- Carries the load of a rodless air cylinder. Datum: bore axis and mid-length.
- Barrel: 25 mm bore, 4.4 mm slot, top at 17.5.
- Pistons enter from both ends: 12.05 mm tails, 18 long, shoulders 40 apart; M3 cross screws 11 from the middle. Thrust 333 N.
- Inner band, 8 wide, passes at 6.4 to 9.2.
- Outer band, 9 wide, passes at 20.2; its folded ends, 5.4 wide and 5.2 high, must go through.
- Plastic forks straddle the part in the slot from both ends: centred at 14.7, 4.2 high, 1.9 between prongs, tips 8.4 from the middle, barbs hooking at 10.4.
- Two sliding strips underneath, 7.5 off centre, with dovetails 2.4 wide and 0.8 high.
- End wipers: two M2.5 screws each, at 23.5, 6.5 off centre.
- Two magnets 4 × 10, near the barrel's sides.
- Load plate: M4 rows 13.5 apart, pairs 41 and 74 apart; 300 N down, 50 N sideways.

Head, neck and yoke share one section, so I extrude them as one piece of 6063-T6 and mill away what isn't needed. There is then no joint in the thin neck.

The yoke follows a 23 mm circle, 1 mm clear of the bore, and is 40 mm long, with a reamed 12 mm bore for the tails. The neck is 3.6 mm thick, 0.4 mm a side inside the slot. Seats for the forks thin it to 1.8 mm over 13 mm at both ends, and small windows there catch the barbs. At that section 50 N on a 15 mm lever gives 750 / 35 = 21 MPa.

The head is 90 mm long, 8 mm beyond the outer load screws at each end, and its top lies at 27.5. Beyond the yoke it is open below, for the outer band's ramps. A tunnel 9.4 mm wide, with a 6 mm channel above it, lets the outer band's folded ends through.

The magnets lie in round-floored grooves in the yoke's sides. Three 4.5 mm cross holes go through the head.

CAD program (CadQuery, mm):

```python
"""Carriage. x runs from mid-length; z runs up from the barrel's underside, so the bore axis lies at z = 25.5."""

from math import cos, radians, sin
import cadquery as cq

SIDE = 43
AXIS_Z = 25.5
M2_5 = (2.5, 0.45)
M3 = (3, 0.5)
M4 = (4, 0.7)
LEAD = 0.6  # the countersinks of the reamed bore are this much wider than the bore
RECESS_W = 9.4
CARRIAGE_L, CARRIAGE_W, TOP_Z, UNDER_Z, EDGE = 90, 20, 53, 43.8, 0.8
TOP_RECESS_W, TOP_RECESS_DEEP = 8.6, 0.3
LINE_W, LINE_DEEP = 0.7, 0.35  # fine line along the sides
TOP_SPANS, TOP_ROWS = (74, 41), 13.5  # M4 threads for the load
TOP_HOLES = [(x * span / 2, y * TOP_ROWS / 2) for span in TOP_SPANS for x in (-1, 1) for y in (-1, 1)]
TOP_TAP, TOP_DRILL, TOP_SINK = 6, 7.1, 4.4
CROSS_D, CROSS_Z, CROSS_X = 4.5, 49.4, (-29, 0, 29)  # for M4 bolts or a coupling pin
TUNNEL_Z, LOFT_W, LOFT_Z = (45.5, 46.6), 6, 51  # way of the outer band and the room above it
YOKE_L, YOKE_D, YOKE_FOOT_Z = 40, 23, 16.5
YOKE_CORE, YOKE_BORE = 11.6, 12  # as extruded, and reamed H7 for the pistons' tails
NECK, BRIDGE_W, BRIDGE_Z = 3.6, 8, 42.6
GALLERY = [(3.4, 28), (3.4, 31.2), (4.4, 31.2), (4.4, 32.9), (2.7, 34.9)]  # way of the inner band
NOTCH_H, NOTCH_Z, NOTCH_R, NOTCH_WEB = 4.4, 40.2, 1.5, 1.8  # seats in both sides of the neck for a fork's prongs
HOOK_X, TUNNEL_R = (7, 10.5), 3  # window for their barbs
PIN_X, PIN_SINK = 11, 6.8  # piston screws
MAGNET_D, MAGNET_L, MAGNET_Y, MAGNET_Z, MAGNET_PLAY = 4, 10, 7.8, 20.5, 0.1  # poled along the stroke, both the same way: 7 mT in the switch slots along the barrel's sides
SHOE_Y = 7.5
DOVETAIL = (1.8, 3, 1)
WIPER_SCREWS = [(-6.5, 49), (6.5, 49)]
WIPER_TAP = 4.2
WIPER_DRILL = 4.9
PIN_CLEAR = 3.2


def both(half):
    """An outline from its right half."""
    return [*half, *[(-y, z) for y, z in reversed(half)]]


def core(thread):
    """Tap drill."""
    return round(thread[0] - thread[1], 2)


def drilled(d, deep, sink=0, tap=None, tap_deep=0, point=140):
    """A hole down -z from its mouth, with its countersink, thread and drill point."""
    mouth = tap[0] if tap else d
    line = [(0, 0), (sink / 2, 0), (mouth / 2, (mouth - sink) / 2)] if sink else [(0, 0), (mouth / 2, 0)]
    if tap:
        line += [(mouth / 2, -tap_deep), (d / 2, -tap_deep)]
    if deep > tap_deep:
        line.append((d / 2, -deep))
    return turned([*line, (0, -deep - d / 2 * cos(radians(point / 2)) / sin(radians(point / 2)))])


def turned(outline):
    """A round body from its half section: (radius, z) about Z."""
    return cq.Workplane("XZ").polyline(outline).close().revolve(360, (0, 0, 0), (0, 1, 0)).val()


def facing(at, out):
    """The place of a hole or screw whose mouth or head looks along out."""
    return cq.Location(cq.Plane(origin=at, normal=out))


def profile():
    """The plane of the carriage's section, at its left end."""
    return cq.Workplane("YZ", origin=(-CARRIAGE_L / 2, 0, 0))


def carriage_bar():
    """The carriage's section over its full length."""
    w, (floor, roof), (mouth, root, deep) = CARRIAGE_W / 2, TUNNEL_Z, DOVETAIL
    yoke = profile().center(0, AXIS_Z).circle(YOKE_D / 2).extrude(CARRIAGE_L)
    yoke = yoke.intersect(
        cq.Workplane("XY", origin=(0, 0, YOKE_FOOT_Z)).box(CARRIAGE_L, CARRIAGE_W, YOKE_D, centered=(True, True, False))
    )
    head = profile().polyline(both([
        (NECK / 2, AXIS_Z), (NECK / 2, BRIDGE_Z), (BRIDGE_W / 2, BRIDGE_Z), (BRIDGE_W / 2, UNDER_Z),
        (SHOE_Y - mouth / 2, UNDER_Z), (SHOE_Y - root / 2, UNDER_Z + deep), (SHOE_Y + root / 2, UNDER_Z + deep), (SHOE_Y + mouth / 2, UNDER_Z),
        (w, UNDER_Z), (w, CROSS_Z - LINE_W / 2), (w - LINE_DEEP, CROSS_Z), (w, CROSS_Z + LINE_W / 2), (w, TOP_Z - EDGE), (w - EDGE, TOP_Z),
        (TOP_RECESS_W / 2, TOP_Z), (TOP_RECESS_W / 2 - TOP_RECESS_DEEP, TOP_Z - TOP_RECESS_DEEP),
    ])).close().extrude(CARRIAGE_L)
    tunnel = profile().polyline(both([
        (RECESS_W / 2, floor), (RECESS_W / 2, roof), (LOFT_W / 2, roof), (LOFT_W / 2, LOFT_Z),
    ])).close().extrude(CARRIAGE_L)
    bore = profile().center(0, AXIS_Z).circle(YOKE_CORE / 2).extrude(CARRIAGE_L)
    gallery = profile().polyline(both(GALLERY)).close().extrude(CARRIAGE_L)
    return yoke.union(head).cut(tunnel).cut(bore).cut(gallery)


def magnet_pocket():
    """A groove with a round floor, in the yoke's near side."""
    return (
        cq.Workplane("XZ", origin=(0, -(MAGNET_Y - MAGNET_D / 2), MAGNET_Z))
        .slot2D(MAGNET_L + MAGNET_D + MAGNET_PLAY, MAGNET_D + MAGNET_PLAY)
        .extrude(CARRIAGE_W / 2)
        .edges(">Y")
        .fillet(MAGNET_D / 2)
    )


w, end = CARRIAGE_W / 2, YOKE_L / 2
carriage = carriage_bar()

# beyond the yoke only the head is left, open below for the outer band
beyond = (YOKE_L + CARRIAGE_L) / 2
below = cq.Workplane("XY").box(CARRIAGE_L, 2 * CARRIAGE_W, SIDE)
tunnel_h = TUNNEL_Z[0] - UNDER_Z
opening = cq.Workplane("XY").box(CARRIAGE_L, RECESS_W, tunnel_h).edges("|Z").fillet(TUNNEL_R)
for way in (-1, 1):
    carriage = carriage.cut(below.translate((way * beyond, 0, UNDER_Z - SIDE / 2)))
    carriage = carriage.cut(opening.translate((way * beyond, 0, UNDER_Z + tunnel_h / 2)))

reamed = drilled(YOKE_BORE, end, YOKE_BORE + LEAD, point=180)
for way in (-1, 1):
    carriage = carriage.cut(reamed.moved(facing((way * end, 0, AXIS_Z), (way, 0, 0))))

# seats for the forks' prongs, and the windows that their barbs snap into
seat = cq.Workplane("XY").box(2 * (end - HOOK_X[0]), NECK, NOTCH_H).edges("|Y").fillet(NOTCH_R)
window = cq.Workplane("XY").box(HOOK_X[1] - HOOK_X[0], NOTCH_WEB, NOTCH_H).edges("|Y").fillet(NOTCH_R)
for way in (-1, 1):
    for side in (-1, 1):
        carriage = carriage.cut(seat.translate((way * end, side * (NOTCH_WEB + NECK) / 2, NOTCH_Z)))
    carriage = carriage.cut(window.translate((way * sum(HOOK_X) / 2, 0, NOTCH_Z)))

top_thread = drilled(core(M4), TOP_DRILL, TOP_SINK, M4, TOP_TAP, point=180)
for x, y in TOP_HOLES:
    carriage = carriage.cut(top_thread.moved(cq.Location((x, y, TOP_Z))))

across = cq.Workplane("XZ", origin=(0, w, 0))
carriage = carriage.cut(across.pushPoints([(x, CROSS_Z) for x in CROSS_X]).circle(CROSS_D / 2).extrude(CARRIAGE_W))

pin_hole = drilled(PIN_CLEAR, w, PIN_SINK)
for x in (-PIN_X, PIN_X):
    carriage = carriage.cut(pin_hole.moved(facing((x, -w, AXIS_Z), (0, -1, 0))))
carriage = carriage.cut(across.pushPoints([(-PIN_X, AXIS_Z), (PIN_X, AXIS_Z)]).circle(M3[0] / 2).extrude(CARRIAGE_W))

pocket = magnet_pocket()
carriage = carriage.cut(pocket).cut(pocket.rotate((0, 0, 0), (0, 0, 1), 180))

wiper_thread = drilled(core(M2_5), WIPER_DRILL, 0, M2_5, WIPER_TAP, point=180)
for way in (-1, 1):
    for y, z in WIPER_SCREWS:
        carriage = carriage.cut(wiper_thread.moved(facing((way * CARRIAGE_L / 2, y, z), (way, 0, 0))))

result = carriage
```
